- Carries a reader's small plate door and seals round it.
- Datum: door's hinge axis at mid width; x right, y back, z up, mm.
- Door: 323 wide, z = -7 to 34.5, inner face at y = -4.5 when shut, on 2 mm felt. Its 1.5 mm ears reach y = 8 and turn on 3 mm pins. It tips outward about 75 degrees.
- A 5 mm spring pulls the left ear back with 2 to 7 N, from (-160.75, 5.5, 12) to a 3 mm pin at y = 51.5.
- Shell in front: flat face at y = -7, opening 326 wide, z = -5 to 35; five M4 screws at z = -20, 70 apart. Deck below at z = -27.
- Tray with plate: 148 wide, z = 6 to 29. While reading, its left tip reaches y = 7 as far as x = -148.5.
- A tab on the tray, at x = 66.5 and z = -3 to 3.5, must be stopped at y = 19 against 4.3 N.
- No light past the shut door. 200 a year.

Tunnel, hinge seats, spring housing and stop all belong together, and in one casting they leave no joints for light. It is polyurethane, painted black, bonded and screwed to the shell by a 3 mm flange.

The tunnel is 306 mm wide, which clears the tray's tip by 4.5 mm, and runs from z = 3.5 to 31.5, 2.5 mm clear below and above. Round it is a land for the felt, 3 to 4.5 mm wide, at y = -2.5. The sill's rear face at y = 19 stops the tab.

The ears swing in blind pockets outside the felt, so light that gets round the door's ends stops there. The spring lies in a closed channel that juts out behind the left pocket. On the left a boss with a 2.4 mm slot locates the ear sideways; the right ear floats on its pin, so the width of door and casting needn't match closely. Side slides in the mould form the 3.1 mm pin holes.

CAD program (build123d, mm):

```python
"""Door frame. A tunnel on whose felt the door shuts; the door's ears and spring lie in blind pockets outside it.

Drawn from the reader's origin: the door's hinge axis at mid width lies at (0, -237, 207)."""

from build123d import *

WALL = 5
SLOT_BACK = -244
MOUTH_HALF = 163
SHELF_BOLTS = [(x, 187) for x in range(-140, 141, 70)] + [(x, 177) for x in range(-105, 106, 70)]  # x, z
DECK_TOP = 180
DOOR_Y = -243
DOOR_T = 1.5
DOOR_HALF = 161.5
PIVOT = (-237, 207)
EAR_Y = -229
HOOK_Z = 219
ANCHOR_Y = -187
TUNNEL_HALF, TUNNEL_LOW, TUNNEL_TOP, SILL_Y, FELT_HALF, FELT_T = 153, 210.5, 238.5, -218, 157.5, 2
CLEAR = {3: 3.4, 4: 4.5, 5: 5.5, 6: 6.6, 8: 8.4}
WAYS = {"+z": (0, 0, 0), "-z": (180, 0, 0), "+x": (0, 90, 0), "-x": (0, -90, 0), "+y": (-90, 0, 0), "-y": (90, 0, 0)}
SIDES = ((1, "+x", "-x"), (-1, "-x", "+x"))  # sign, outward, inward


def at(x, y, z, way="+z", turn=0):
    """A place whose z axis points that way."""
    return Location((x, y, z), WAYS[way]) * Rot(0, 0, turn)


def slab(x0, x1, y0, y1, z0, z1, r=0):
    """A block between limits, its upright edges rounded by r."""
    with BuildPart() as block:
        with BuildSketch(Plane.XY.offset(z0)), Locations(((x0 + x1) / 2, (y0 + y1) / 2)):
            RectangleRounded(abs(x1 - x0), y1 - y0, r) if r else Rectangle(abs(x1 - x0), y1 - y0)
        extrude(amount=z1 - z0)
    return block.part


def rods(places, d, length):
    """Cylinders that run in from each place, against its z axis."""
    return [place * Solid.make_cylinder(d / 2, length, Plane.XY.offset(-length)) for place in places]


def cut(*tools):
    for tool in tools:
        add(tool, mode=Mode.SUBTRACT)


SHELF_HOLES = [at(x, SLOT_BACK, z, "+y") for x, z in SHELF_BOLTS]
SPRING_X, FRAME_HALF = DOOR_T / 2 - DOOR_HALF, MOUTH_HALF + 7
DOOR_PINS = [at(s * FELT_HALF, *PIVOT, inward) for s, _, inward in SIDES] + [at(-FELT_HALF, ANCHOR_Y + 1.5, HOOK_Z, "+x")]  # two pivots, the spring's anchor

room, back = FRAME_HALF - WALL, EAR_Y + 3
with BuildPart() as frame:
    add([slab(-FRAME_HALF, FRAME_HALF, SLOT_BACK, SILL_Y, 193.5, 246), slab(-FRAME_HALF, FRAME_HALF, SLOT_BACK, SLOT_BACK + 3, DECK_TOP + 1, 196)])
    add(slab(-FRAME_HALF, SPRING_X + 5, SILL_Y, ANCHOR_Y + 6.5, HOOK_Z - 7.5, HOOK_Z + 6))
    cut(slab(-room, room, SLOT_BACK, DOOR_Y + DOOR_T + FELT_T, 196, 243), slab(-room, room, SLOT_BACK, back, 196, PIVOT[1]))
    cut([slab(s * FELT_HALF, s * room, SLOT_BACK, back, 196, 243) for s in (-1, 1)], slab(1 - room, -FELT_HALF, PIVOT[0], ANCHOR_Y + 4.5, HOOK_Z - 5.5, HOOK_Z + 4))
    cut(slab(-TUNNEL_HALF, TUNNEL_HALF, SLOT_BACK, SILL_Y, TUNNEL_LOW, TUNNEL_TOP))
    add(rods(DOOR_PINS[1:2], 6, room - FELT_HALF))  # a fork locates the left ear; the right one floats on its pin
    cut(rods([at(SPRING_X + 1.2, *PIVOT, "+x")], 7, 2.4), rods(DOOR_PINS, 3.1, FRAME_HALF - FELT_HALF), rods([p * Pos(0, 0, 3) for p in SHELF_HOLES[:5]], CLEAR[4], 3))

result = frame.part
```
